Sheet guards stand on edge along both sides of a press tool's base plate, and something has to hold them there. Design that foot; we use six a year.

The guard is 2.66 mm mild steel sheet, up to 92 mm high, standing square on the base. The highest is 324 mm long and has only one foot, 86 mm from one end. The foot goes on its outer face. The base is thick steel and may be drilled and tapped.

Measure from the foot's centre on that face. A 36 mm post has its axis 33 mm along and 63 mm out. On the other side a clamp nut sits 43 mm along and needs 20 mm of radius.

In the press the guard hangs upside down, is shaken 40 times a minute and gets oily. Allow for a 50 N knock at its free edge.

A bent angle does the job: one leg is welded to the guard, the other screwed to the base. In 4 mm S235 sheet it welds easily to the guard and is painted together with it.

The knock acts about 90 mm from the bend. The foot is 34 mm wide, less 9 mm at its screw hole, so the weakest section modulus is 25 x 4² / 6 = 66.7 mm3. 50 N in line with the foot gives 4,500 / 66.7 = 67 MPa, under a third of yield.

At the far corner of the highest guard, 238 mm along, the same knock also twists the foot. At the bend that adds a shear of 3 x 50 x 238 / (34 x 4²) = 65.6 MPa to 49.6 MPa of bending, together √(49.6² + 3 x 65.6²) = 124 MPa, just over half of yield. The guard's own 2.66 mm sheet would let both come off one laser job, but there the same sum gives 280 MPa, a fifth over yield, and the foot would stay bent. So the foot gets thicker sheet and a laser job of its own.

The upright is 40 mm high, for weld length. The base leg is 51 mm long; its corner passes the post with 2 mm to spare. One 9 mm hole takes an M8 screw, 28 mm from the guard. That puts the hole's edge 15.5 mm clear of the bend, so bending does not pull it oval. Thread lock, on threads wiped free of oil, keeps the screw from shaking loose. The inside radius is 4 mm.

The part in OpenSCAD (millimetres):

```openscad
// Guard foot.

$fn = 96;

FOOT_T = 4;  // thicker than the guard, whose far corner twists the foot when knocked
FOOT_W = 34;
FOOT_L = 51;
FOOT_H = 40;
FOOT_R = 4;
FOOT_HOLE = 28;
CLEARANCE_M8 = 9;
eps = 0.01;

function arc(c, r, from, to, n = $fn / 4) =
    [for (i = [0:n]) let (a = from + (to - from) * i / n) c + r * [cos(a), sin(a)]];

// L section with the bend's inner and outer radii about one centre
module section() {
    bend = [-FOOT_T - FOOT_R, FOOT_T + FOOT_R];
    polygon(concat(
        arc(bend, FOOT_R + FOOT_T, 270, 360),
        [[0, FOOT_H], [-FOOT_T, FOOT_H]],
        arc(bend, FOOT_R, 360, 270),
        [[-FOOT_L, FOOT_T], [-FOOT_L, 0]]
    ));
}

module foot() {
    difference() {
        rotate([90, 0, 90])
            linear_extrude(height = FOOT_W, center = true)
                section();
        translate([0, -FOOT_HOLE, -eps])
            cylinder(h = FOOT_T + 2 * eps, d = CLEARANCE_M8);
    }
}

foot();
```
